- Rotating cover of a drone motor: it joins magnet ring, shaft and propeller, and spins round a fixed stator.
- Datum: the motor's mounting face; heights run along the axis.
- Magnet ring: 84 mm bore, 86 mm outside, from height 3 to 17. The magnets inside it end at 14.5.
- Shaft: 12.03 mm where it is held, with a 15 mm head resting at height 26. A spacer 14.5 mm across ends at height 20.
- Propeller: sits at height 26; four M3 screws on a 23 mm circle reach 5 mm in.
- Coils between radii 27.5 and 38.5 mm reach height 17. Keep 1 mm clear, and let cooling air through.
- Loads: 38 N thrust either way, 1.2 N·m, up to 3,800 rpm.
- Outdoors, in rain. 480 a year.

Everything here must run true to one axis, so I turn the bell from 6061 bar, then mill windows and threads. It is anodised against rain.

The hub fills the 6 mm between spacer and propeller. Its 12 mm bore gives a 0.03 mm press on the shaft, and the four M3 threads run right through, so the screws get their 5 mm. A 32 mm seat carries the propeller.

At the rim, a spigot of 83.9 mm centres the ring. It is 2 mm long and stops at height 15, 0.5 mm short of the magnets.

Six windows between radii 20 and 37 mm let air over the coils. The spokes left are 6 mm wide and at least 2.5 mm thick. Peak torque puts only 1.2 / 0.020 / 6 = 10 N on each at its root. The underside slopes down toward the rim and clears the coils by about 1.1 mm at the closest point.

CAD program (CadQuery, mm):

```python
"""Motor bell."""

import cadquery as cq

LEAD_IN = 0.4
POD_D = 86
TOWER_H = 19
RING_BORE = 84
RING_Z = 3
RING_H = 14
BEARING_BORE = 12
SPACER_T = 1
BELL_Z, SEAT_Z, SEAT_D = TOWER_H + SPACER_T, 26, 32
BELL_RIM_Z = RING_Z + RING_H
BELL_INSIDE = [(SEAT_D / 2, BELL_Z), (39.5, BELL_RIM_Z + 1), (40.5, BELL_RIM_Z), (40.5, BELL_RIM_Z - 2)]
BELL_OUTSIDE = [(POD_D / 2, BELL_RIM_Z + 2), (POD_D / 2 - 1.5, BELL_RIM_Z + 3.3), (SEAT_D / 2 + 1, SEAT_Z - 3), (SEAT_D / 2, SEAT_Z)]
BELL_SPIGOT_D = RING_BORE - 0.1
BELL_VENTS, BELL_VENT_R, BELL_SPOKE, BELL_VENT_CORNER = 6, (20, 37), 6, 3.5
PROP_PCD = 23


def bell_vents():
    vents = cq.Workplane("XY").circle(BELL_VENT_R[1]).circle(BELL_VENT_R[0]).extrude(SEAT_Z)
    spoke = cq.Workplane("XY").box(POD_D / 2, BELL_SPOKE, SEAT_Z, centered=(False, True, False))
    for i in range(BELL_VENTS):
        vents = vents.cut(spoke.rotate((0, 0, 0), (0, 0, 1), i * 360 / BELL_VENTS))
    return vents.edges("|Z").fillet(BELL_VENT_CORNER)


def make_motor_bell():
    bore, spigot_z = BEARING_BORE / 2, BELL_INSIDE[-1][1]
    profile = [
        (bore, BELL_Z), *BELL_INSIDE,
        (BELL_SPIGOT_D / 2 - LEAD_IN, spigot_z), (BELL_SPIGOT_D / 2, spigot_z + LEAD_IN), (BELL_SPIGOT_D / 2, BELL_RIM_Z),
        (POD_D / 2, BELL_RIM_Z), *BELL_OUTSIDE,
        (bore + LEAD_IN, SEAT_Z), (bore, SEAT_Z - LEAD_IN),
    ]
    bell = cq.Workplane("XZ").polyline(profile).close().revolve(360, (0, 0, 0), (0, 1, 0))
    prop_holes = cq.Workplane("XY").polarArray(PROP_PCD / 2, 45, 360, 4).circle(3 / 2).extrude(SEAT_Z + 1)
    return bell.cut(bell_vents()).cut(prop_holes)


result = make_motor_bell()
```
